- Floor of a drone's cargo pod, for a strapped case and two battery packs.
- Datum: hub centre, y rearward.
- Rests on two upright 2.5 mm frames at y -78 and 78, in windows 210 mm wide, and is bonded to them. Each seat has two notches at x ±50, 28 mm wide and 1.5 mm deep, for the straps that pass under the floor. It slides in lengthways; its top must come 6 mm above their seats.
- Pod inside at this height: front at y -281, rear at y 197, 272 mm wide, rear corners about 88 mm in radius.
- Packs: y -16 to 184, side by side at x ±50, 7.8 kg in all. A 25 mm strap over each runs lengthways and round the floor's rear edge.
- Cargo: up to 10 kg at y -110, 120 mm long; two 25 mm straps at x ±50.
- A bulkhead stands at y -22.
- Up to 2.8 g in flight. 20 a year.

Plywood is light, stiff across a span and kind to battery packs. I use 6 mm, laser-cut with its slots in one pass, then painted against damp, except where it is glued, since glue on paint holds no better than the paint.

The floor is 206 mm wide, 2 mm clear of the windows on each side, and runs from y -274 to 184. Part of the cargo overhangs the front frame: about 75 N at 46 mm, or 3.5 N·m. On a section modulus of 1,236 mm³ that is 2.8 MPa, and about 8 MPa at 2.8 g.

The rear corners have a 40 mm radius, because square ones would hit the pod's rounded skin. The front corners have 20 mm.

Six slots of 28 x 5 mm take the straps: four for the cargo, with 140 mm between front and rear pairs, and two just ahead of the packs.

The model, in FreeCAD:

```python
"""Floor bearer. The floor, which lies on both frames. The straps are threaded through its slots before the pod is closed, and stay there. x and y run from the hub's centre, z from the floor's underside"""

import FreeCAD as App
import Part
from FreeCAD import Vector

MOUTH_W = 210
FLOOR_Y, FLOOR_T, FLOOR_R = (-274, 184), 6, (20, 40)                            # front and rear edges; thickness; front and rear corner radii
PACK_SIZE = (95, 200, 88)
CARGO_Y, CARGO_STRAP_L = -110, 140
STRAP_X = 50
STRAP_SLOT = (28, 5)
PACK_FRONT = FLOOR_Y[1] - PACK_SIZE[1]
SIGNS = (-1, 1)
FLOOR_W = MOUTH_W - 4
STRAP_SLOTS = [(s * STRAP_X, y) for s in SIGNS for y in (PACK_FRONT - STRAP_SLOT[1] / 2, *[CARGO_Y + k * (CARGO_STRAP_L + STRAP_SLOT[1]) / 2 for k in SIGNS])]


def upright_edges(shape):
    return [e for e in shape.Edges if abs(e.CenterOfMass.z - FLOOR_T / 2) < 0.001]


part = Part.makeBox(FLOOR_W, FLOOR_Y[1] - FLOOR_Y[0], FLOOR_T, Vector(-FLOOR_W / 2, FLOOR_Y[0], 0))
for y, r in zip(FLOOR_Y, FLOOR_R):
    part = part.makeFillet(r, [e for e in upright_edges(part) if abs(e.CenterOfMass.y - y) < 0.001])

slot = Part.makeBox(*STRAP_SLOT, FLOOR_T + 2, Vector(-STRAP_SLOT[0] / 2, -STRAP_SLOT[1] / 2, -1))
slot = slot.makeFillet(1, upright_edges(slot))
part = part.cut([slot.translated(Vector(x, y, 0)) for x, y in STRAP_SLOTS])

result = part
Part.show(result)
```
